Background: a cord along the back of a paralysed thumb pulls it open. Behind the knuckle something has to keep that cord in line on the skin; this part does it.

Datum: the thumb's knuckle, x toward the tip. The part lies along the back, turned 7° toward the index finger.

- The thumb's radius is 13.8 mm at x = −30 and 12.6 mm at x = −14.
- The cord is 0.5 mm thick, carries up to 37 N, arrives from the wrist and should run about 2.7 mm above the skin.
- With the wrist level and the thumb straight, the cord comes to the part's rear end from a point 32.8 mm behind it, 14.6 mm nearer the index finger and 11.8 mm further out from the thumb. With the wrist raised by 55°, that point is 17.2 mm behind, 30.6 mm nearer the index finger and no further out.
- In front, a rubber link 7.5 mm wide and 1 mm thick joins the part to the thumb's ring. The link's rear end is at x = −10.5, its underside is 0.2 mm above the skin, and its last 5 mm are free for the joint.
- The link bends by up to 35° as the thumb closes.
- Worn on bare skin; ten a year, each to measure.

The cord's pull doesn't hold this part on the thumb. With the wrist level, 37 N in the cord drags the rear end toward the index finger with 37 × 14.6 / 37.8 = 14 N and lifts it off the skin with 9 N; with the wrist raised, the drag grows to 37 × 30.6 / 35.1 = 32 N. Only the rubber link would resist that, and the part would slide off the thumb's back. A band round the thumb is no cure, for only friction would keep it from turning with the part: at a friction of 0.4 over three quarters of a turn, 32 N needs a standing pull of 32 / (6.6 − 1) = 6 N, and a 12 mm band would then press on the skin with 37 kPa, over twice the pressure of the blood.

So the cord's turn has to be taken off the thumb. The designer of the plate that is strapped to the back of the hand is asked for a polished ceramic eyelet on a stiff arm, 7 mm behind this part's rear mouth and in line with its hole while the thumb is straight. The arm reaches about 32 mm from the plate's rear corner beside the thumb. With the wrist raised and the thumb closed, the cord turns by about 93° in the eyelet, so the arm and the plate's strap have to bear 2 × 37 × sin 46.5° = 54 N. This part isn't to be worn without that eyelet.

The eyelet is close to the joint at the thumb's root, so while the part lies on the skin, the cord comes in within 5° of the hole however wrist and thumb are bent. The 37 × sin 5° = 3 N that is left at most only draws the part into line with the cord. If the closing thumb tips the part's rear end off the skin, the cord comes in from the skin's side, by up to 34°, and draws that end down again.

The part itself is a strip along the back: 7.5 mm wide like the link, 1.2 mm thick, and 0.3 mm clear of the measured skin. It follows one wearer's thumb, which suits sintered PA12.

Two bridges carry the cord, one at the rear end and one at the front, from x = −30 to −25 and from −12 to −5.5. Each has a 1.5 mm hole whose mouths are rounded with a radius of 1 mm, through 40°. Mouths that flare by 18° would be too little: straight from the wrist, the cord would turn at the rear mouth by 27° with the wrist level and by 61° with it raised, and at the front mouth it turns by about 22° as the link bends, so it would bear on their edges. A wider cone would still have an edge where it meets the hole. With the eyelet behind the part, the cord turns by no more than 34° at the rear mouth, so it meets no edge at either. The front mouth's lower lip thins to 0.3 mm over the link, but at 22° the cord bears further in, where 0.5 mm is left.

The front bridge is also the joint. Its underside is cut away to take the 1 mm link with 0.1 mm for glue, over the link's last 5 mm.

Between the bridges a rail 1.2 mm wide runs along each edge and keeps the cord from wandering off sideways. Two 0.5 mm slits in each rail let it bend.

CAD program (CadQuery, mm):

```python
"""Thumb tail."""

import math
import cadquery as cq

UP = (True, True, False)
THUMB_GIRTH = ((-42, 14.5), (-30, 13.8), (-14, 12.6), (0, 11.6), (18, 10.8), (36, 10.2), (46, 9.7), (55, 9.2))
EASE = 0.3
GLUE_GAP = 0.1
CORD_HOLE, EYE_DEPTH = 1.5, 1.65  # a hole takes two cords side by side; its axis lies that deep under a block's top
MOUTH_R, MOUTH_TURN = 1, 40  # radius of a hole's rounded mouths, and the angle that a cord can turn on them
THUMB_TAIL, TAIL_W, TAIL_T, TAIL_ANGLE = (-30, 33), 7.5, 1.2, 7
TAIL_BRIDGES = ((-30, -25), (-12, -5.5), (28, 33))
LINK_X = (-10.5, 7)
LINK_T = 1
TAIL_RAIL = (1.2, 2)
TAIL_SLITS = (-21.5, -16.5, 20, 24)
SLIT = 0.5


def sind(a):
    return math.sin(math.radians(a))


def cosd(a):
    return math.cos(math.radians(a))


def girth(rows, x):
    for (x0, r0), (x1, r1) in zip(rows, rows[1:]):
        if x <= x1:
            break
    return r0 + (r1 - r0) * (x - x0) / (x1 - x0)


def spot(x, angle, radius):
    return cq.Vector(x, radius * sind(angle), radius * cosd(angle))


def on_skin(rows, x0, x1, angle):
    """The place of a block that lies on a digit from x0 to x1: x along the skin, z out of it."""
    a, b = spot(x0, angle, girth(rows, x0)), spot(x1, angle, girth(rows, x1))
    return cq.Location(cq.Plane((a + b) * 0.5, b - a, (b - a).cross(spot(0, angle + 90, 1))))


def strip(stations, width, thick):
    """A slim strip through stations (x, angle, radius of its underside)."""
    sections = [
        cq.Workplane(cq.Plane(spot(x, angle, radius + thick / 2), spot(0, angle + 90, 1), (1, 0, 0)))
        .rect(width, thick)
        .val()
        for x, angle, radius in stations
    ]
    return cq.Solid.makeLoft(sections)


def block(place, length, size):
    body = (
        cq.Workplane(origin=(0, 0, -0.1))
        .box(length, size[0], size[1] + 0.1, centered=UP)
        .edges("|X and >Z")
        .fillet(0.8)
    )
    return body.val().moved(place)


def cord_hole(place, length, size):
    """Its mouths are rounded, so that the cord meets no edge as it turns."""
    r, half = CORD_HOLE / 2, length / 2
    centre, turn = half - MOUTH_R * sind(MOUTH_TURN), MOUTH_TURN + 5  # the curve runs on a little past the block's face
    wide, lip = r + MOUTH_R * (1 - cosd(turn)), centre + MOUTH_R * sind(turn)
    mid_x, mid_z = r + MOUTH_R * (1 - cosd(turn / 2)), centre + MOUTH_R * sind(turn / 2)
    hole = (
        cq.Workplane("XZ")
        .moveTo(0, -half - 0.6)
        .lineTo(wide, -half - 0.6)
        .lineTo(wide, -lip)
        .threePointArc((mid_x, -mid_z), (r, -centre))
        .lineTo(r, centre)
        .threePointArc((mid_x, mid_z), (wide, lip))
        .lineTo(wide, half + 0.6)
        .lineTo(0, half + 0.6)
        .close()
        .revolve(360, (0, 0), (0, 1))
    )
    return hole.val().moved(place * cq.Location((0, 0, size[1] - EYE_DEPTH), (0, 90, 0)))


def on_tail(x0, x1):
    return on_skin(THUMB_GIRTH, x0, x1, TAIL_ANGLE) * cq.Location((0, 0, EASE + 0.2)), x1 - x0


TAIL_SEATS = [on_tail(*span) for span in TAIL_BRIDGES]
TAIL_BRIDGE = (TAIL_W - 0.4, 3.8)
LINK_AT, LINK_LENGTH = on_skin(THUMB_GIRTH, *LINK_X, TAIL_ANGLE) * cq.Location((0, 0, 0.2)), LINK_X[1] - LINK_X[0]


def link_room():
    room = cq.Workplane(origin=(0, 0, LINK_T + GLUE_GAP - 4)).box(LINK_LENGTH + 0.4, 2 * TAIL_W, 4, centered=UP)
    return room.val().moved(LINK_AT)


def tail_strip(x0, x1):
    return strip([(x, TAIL_ANGLE, girth(THUMB_GIRTH, x) + EASE) for x in (x0, (x0 + x1) / 2, x1)], TAIL_W, TAIL_T)


def tail_rails(x0, x1):
    """A rail on each edge of the tail, parted by slits."""
    stops = [x0, *[x + s * SLIT / 2 for x in TAIL_SLITS if x0 < x < x1 for s in (-1, 1)], x1]
    tilt = cq.Location((0, 0, 0), (-TAIL_ANGLE, 0, 0))
    return [
        strip([(x, 0, girth(THUMB_GIRTH, x) + 0.7) for x in ends], *TAIL_RAIL).moved(
            tilt * cq.Location((0, side * (TAIL_W / 2 - 1), 0))
        )
        for ends in zip(stops[::2], stops[1::2])
        for side in (-1, 1)
    ]


# It lies behind the knuckle and carries the opening cord through two bridges, between two rails
part = cq.Workplane(obj=tail_strip(THUMB_TAIL[0] + 0.2, LINK_X[0] - 0.4))
for rail in tail_rails(THUMB_TAIL[0] + 2, -8):
    part = part.union(rail)
for place, length in TAIL_SEATS[:2]:
    part = part.union(block(place, length, TAIL_BRIDGE)).cut(cord_hole(place, length, TAIL_BRIDGE))

result = part.cut(link_room())
```
